This is the fixed core of a drone's rotor motor: it holds stator and bearings, and passes 264 N of lift and 12 N m of peak torque to the arm. Heights are above the arm's flat mounting face. That face has a centring recess for a 34 mm spigot, with 1.8 mm of depth, M4 screws from below at (±14, ±28.5) and drain holes at (±24.5, ±15). The stator, 74 mm in bore, sits from z 9 to 35. A 12 mm shaft runs in a 6001 bearing (28 × 8 mm) from z −1.5 and a 6901 (24 × 6 mm) from z 30; the lift pulls it upward. The bell turns with the shaft: its rim comes down to z 6.5, its boss to z 39.2, and a nose 15.4 mm across to the upper bearing. Three 4 mm phase leads leave at z 3 toward −x. Rain enters with the cooling air. 12,000 a year are needed.

The shape is a hub inside a ring on a flange, and the casting carries the stator's heat away. I die-cast it in A380 and turn only what must be true: bearing seats, stator seat, flange and spigot.

Both bearings go in from below. The bore steps down above each, so these shoulders take the lift. The seats are 0.015 mm under the rings.

The stator is bonded on a 73.94 mm seat. Peak torque is 325 N at that radius, under 0.1 MPa over the glue, so it needs no key. The spigot is 1.5 mm long and ends 0.3 mm above the recess's floor, so only the flange bears.

Four ribs stiffen hub and ring. They divide the floor into four cells, and each has its own 4 mm drain over the arm's hole. Bosses 9.5 mm across give the M4 threads their depth. An 18 mm notch lets the leads out.

The part in CadQuery (millimetres):

```python
"""Motor base. Here z = 0 is the arm's axis; the arm's mounting face, from which the brief counts heights, is at z = 25."""

import math
import cadquery as cq

CAST_DRAFT = 2  # degrees, on die castings
POD_Z = (21, 25)
POD_R = 53
MOTOR_SCREWS = [(x, y) for x in (-14, 14) for y in (-28.5, 28.5)]
MOTOR_DRAINS, MOTOR_DRAIN_D = [(x, y) for x in (-24.5, 24.5) for y in (-15, 15)], 4  # rain and wash water that enter by the bell leave the four cells of the motor's base through the arm's holes
BASE_Z, SPIGOT_Z, HUB_D, HUB_TOP = 28.5, 23.5, 34, 63
STATOR_BORE = 74
STATOR_Z = (34, 60)
LOW_BEARING, TOP_BEARING = (28, 8, 17.1), (24, 6, 15.8)  # 6001 and 6901: outside, width, inner ring
TOP_BEARING_Z = 55


def tan(degrees):
    return math.tan(math.radians(degrees))


LOW_BEARING_TOP, TOP_BEARING_TOP = SPIGOT_Z + LOW_BEARING[1], TOP_BEARING_Z + TOP_BEARING[1]
STATOR_SEAT = STATOR_BORE - 0.06  # leaves room for the glue
SEAT_PRESS = 0.015  # the bearings' seats are N7, and the rings go in with retaining compound for 150 C

low, top = ((size[0] - SEAT_PRESS) / 2 for size in (LOW_BEARING, TOP_BEARING))
seat, under = STATOR_SEAT / 2, POD_Z[1]

# hub, stator wall and flange
base = (
    cq.Workplane("XZ")
    .polyline([
        (low + 0.5, SPIGOT_Z), (low, SPIGOT_Z + 0.5), (low, LOW_BEARING_TOP), (top, LOW_BEARING_TOP),
        (top, TOP_BEARING_TOP), (10, TOP_BEARING_TOP), (10, HUB_TOP),
        (15.5, HUB_TOP), (17.3, BASE_Z), (33, BASE_Z), (34.2, STATOR_Z[1] - 1),
        (seat - 0.5, STATOR_Z[1] - 1), (seat, STATOR_Z[1] - 1.5), (seat, STATOR_Z[0]), (38.6, STATOR_Z[0]),
        (38.8, BASE_Z), (POD_R - 0.15, BASE_Z), (POD_R, under), (HUB_D / 2, under), (HUB_D / 2, SPIGOT_Z),
    ])
    .close()
    .revolve(360, (0, 0), (0, 1))
)

# screw posts and ribs
floor = cq.Workplane("XY", origin=(0, 0, BASE_Z - 0.5))
posts = floor.pushPoints(MOTOR_SCREWS).circle(9.5 / 2).extrude(40.5 - (BASE_Z - 0.5), taper=CAST_DRAFT)
ribs = (
    cq.Workplane("XY", origin=(0, 0, BASE_Z - 0.5))
    .polarArray((17 + 33.4) / 2, 0, 360, 4)
    .rect(33.4 - 17 + 3.8, 3.8)
    .extrude(STATOR_Z[1] - 8 - (BASE_Z - 0.5) - 1, taper=CAST_DRAFT)
    if False else
    cq.Workplane("XY", origin=(0, 0, BASE_Z - 0.5))
    .polarArray((17 + 33.4) / 2, 0, 360, 4)
    .rect(33.4 - 17 + 3.8, 3.8)
    .extrude(STATOR_Z[1] - 8 - (BASE_Z - 0.5), taper=CAST_DRAFT)
)
base = base.union(posts).union(ribs)

# drains, narrowing downward
drain_h = BASE_Z - under
drain = cq.Solid.makeCone(MOTOR_DRAIN_D / 2 - drain_h * tan(CAST_DRAFT), MOTOR_DRAIN_D / 2, drain_h)
drains = (
    cq.Workplane("XY", origin=(0, 0, under))
    .pushPoints(MOTOR_DRAINS)
    .eachpoint(lambda loc: drain.moved(loc), True)
)
base = base.cut(drains)

# notch for the leads
notch_h = BASE_Z - under + 0.2
notch_w = 18 - 2 * notch_h * tan(CAST_DRAFT)
notch_low = cq.Sketch().rect(notch_w, notch_w).vertices().fillet(3)
notch_high = cq.Sketch().rect(18, 18).vertices().fillet(3)
notch = (
    cq.Workplane("XY", origin=(-(POD_R + 5 + 40) / 2, 0, under - 0.1))
    .placeSketch(notch_low, notch_high.moved(cq.Location(cq.Vector(0, 0, notch_h))))
    .loft(ruled=True)
)
base = base.cut(notch)

# M4 holes; threads are drawn at the major diameter
drill = (
    cq.Workplane("XZ")
    .polyline([(0, -0.5), (4 / 2, -0.5), (4 / 2, 9.5), (3.3 / 2, 9.5), (3.3 / 2, 12), (0, 12 + 3.3 / 2 * 0.6)])
    .close()
    .revolve(360, (0, 0), (0, 1))
    .val()
)
drills = (
    cq.Workplane("XY", origin=(0, 0, under))
    .pushPoints(MOTOR_SCREWS)
    .eachpoint(lambda loc: drill.moved(loc), True)
)
result = base.cut(drills)
```
